A pool cleaner blows filtered water upward out of its roof. This part closes the outlet against fingers and comes off by hand to clear the impeller. z 0 is the floor of the outlet's recess, in mm.

- Recess: 94 across, 13 deep. Its floor is 3 thick, with a 75 hole.
- Two notches in the hole, 11 wide, reach out to radius 42. They lie 30° clockwise of the rest position.
- At rest, the floor's underside has a pit 0.45 deep at radius 39.9 on each side, and a stop beside it.
- Pump duct below: 62 bore, 66 outside, ending at z −0.7. The impeller starts at z −14, its screw's head at −10.7.
- Flow: 5 l/s.
- No opening over the impeller wider than 8.
- Turning it takes at most 2 N m.
- Sun and chlorinated water; 4,000 a year.

Sunlight and the need for springy detents point to ASA, moulded in one piece.

Twelve radial ribs stand on a hub of only 6 mm. Alone they would leave wide gaps near the rim, so two rings at radii 18 and 24.8 divide them; no cell is wider than 5.6 mm. About 1,950 mm² stays open, so 5 l/s leaves at 2.6 m/s. The ribs and their collar stand 14 mm high and give fingers a hold.

Two lugs drop through the notches and turn 30° under the floor. A bump of 0.35 mm on each has 0.1 mm of clearance, so it must give 0.25 mm to pass into its pit. A solid spigot would hardly yield, so each lug hangs on a hook 10 wide and 1.2 thick, slit free at both sides. I estimate about 1 N m to turn it, still to be tested.

Windows in the flange above the lugs let the mould form them without slides.

The part in CadQuery (millimetres):

```python
"""Outlet grille. z = 0 on the floor of the outlet recess."""

import math
import cadquery as cq

WALL = 3
DRAFT = 1
PIN_DRAFT = 0.6  # the hub's bore; the ribs here take DRAFT
SHUT_DRAFT = 3  # where the halves of a mould slide shut on each other
OUTLET_HOLE = 75
GRILLE_D, GRILLE_T, GRILLE_COLLAR, GRILLE_BORE, GRILLE_H = 91, 2.5, 67, 62, 14
GRILLE_HUB, GRILLE_RIBS, GRILLE_RIB_T = 6, 12, 2.2
LUG_R = 41.5
LUG_W = 9
DETENT_R = 39.9
HOOK_W, HOOK_T, HOOK_SLIT = 10, 1.2, 1.5  # each lug hangs on a spring hook, so that fingers turn it past its detent
GUARD_R, GUARD_T = (18, 24.8), 1.4  # rings between the feet of the ribs leave no cell wider than 5.6, for the fingers of children


def tan(a):
    return math.tan(math.radians(a))


def peg(d, length, draft, at=(0, 0, 0)):
    """A round boss or hole that starts at d and narrows by the draft on its way up."""
    return cq.Workplane(obj=cq.Solid.makeCone(d / 2, d / 2 - length * tan(draft), length, cq.Vector(*at)))


def turned(*points):
    """A half section of (radius, z), revolved about z."""
    return cq.Workplane("XZ").polyline(points).close().revolve(360, (0, 0, 0), (0, 1, 0))


def tray(x, width, z, draft=DRAFT):
    """A block from x[0] to x[1] that narrows by the draft from z[0] to z[1]."""
    length = x[1] - x[0]
    inset = 2 * abs(z[1] - z[0]) * tan(draft)
    return (
        cq.Workplane("XY", origin=((x[0] + x[1]) / 2, 0, z[0]))
        .rect(length, width)
        .workplane(offset=z[1] - z[0])
        .rect(length - inset, width - inset)
        .loft(ruled=True)
    )


def around(part, count):
    """Copies of a part, spaced evenly about z."""
    return cq.Workplane("XY").polarArray(0, 0, 360, count).eachpoint(part.val())


bore, flange, collar = GRILLE_BORE / 2, GRILLE_D / 2, GRILLE_COLLAR / 2
spigot, under = OUTLET_HOLE / 2 - 0.3, -WALL - 0.1
back, foot = spigot - HOOK_T, under - HOOK_T

grille = turned((bore, 0), (flange, 0), (flange - 0.05, GRILLE_T), (collar + 0.3, GRILLE_T), (collar, GRILLE_H), (bore + 0.25, GRILLE_H))

# hub and ribs
rib = tray((GRILLE_HUB / 4, bore + 1), GRILLE_RIB_T, (0, GRILLE_H))
grille = (
    grille.union(peg(GRILLE_HUB, GRILLE_H, DRAFT))
    .union(around(rib, GRILLE_RIBS))
    .cut(peg(2.4, GRILLE_H - 2, PIN_DRAFT))
)
for r in GUARD_R:
    grille = grille.union(
        turned((r - GUARD_T / 2, 0), (r + GUARD_T / 2, 0), (r + GUARD_T / 2 - 0.1, WALL), (r - GUARD_T / 2 + 0.1, WALL))
    )

# spigot, and the lugs of the twist lock, each on a hook under its window
grille = grille.union(
    turned((spigot - 2.2, 0), (spigot, 0), (spigot, under), (spigot - 0.1, under - GRILLE_T), (spigot - 1.3, under - GRILLE_T), (spigot - 2.1, under - 1))
)
lug_window = tray((30, LUG_R + 0.8), LUG_W, (under, 3), -SHUT_DRAFT).cut(
    cq.Workplane("XY", origin=(0, 0, -9)).circle(spigot).extrude(20)
)
slit = tray((bore, LUG_R), HOOK_W + 2 * HOOK_SLIT, (0, under - WALL), -DRAFT)
grille = grille.cut(around(lug_window, 2)).cut(around(slit, 2))

hooks = turned(
    (back - 0.6, 0), (spigot, 0), (spigot, under), (spigot - 0.03, foot), (back + 0.5, foot), (back, foot + 0.5), (back - 0.06, -0.6)
).intersect(tray((-LUG_R, LUG_R), HOOK_W, (0, foot)))
lug = cq.Workplane("XY", origin=(spigot - 0.6, 0, foot)).box(
    LUG_R - spigot + 0.6, LUG_W - 1, HOOK_T, centered=(False, True, False)
)
detent = peg(2.8, 0.35, 70, (DETENT_R, 0, under))
grille = grille.union(hooks).union(around(lug, 2)).union(around(detent, 2))

result = grille
```
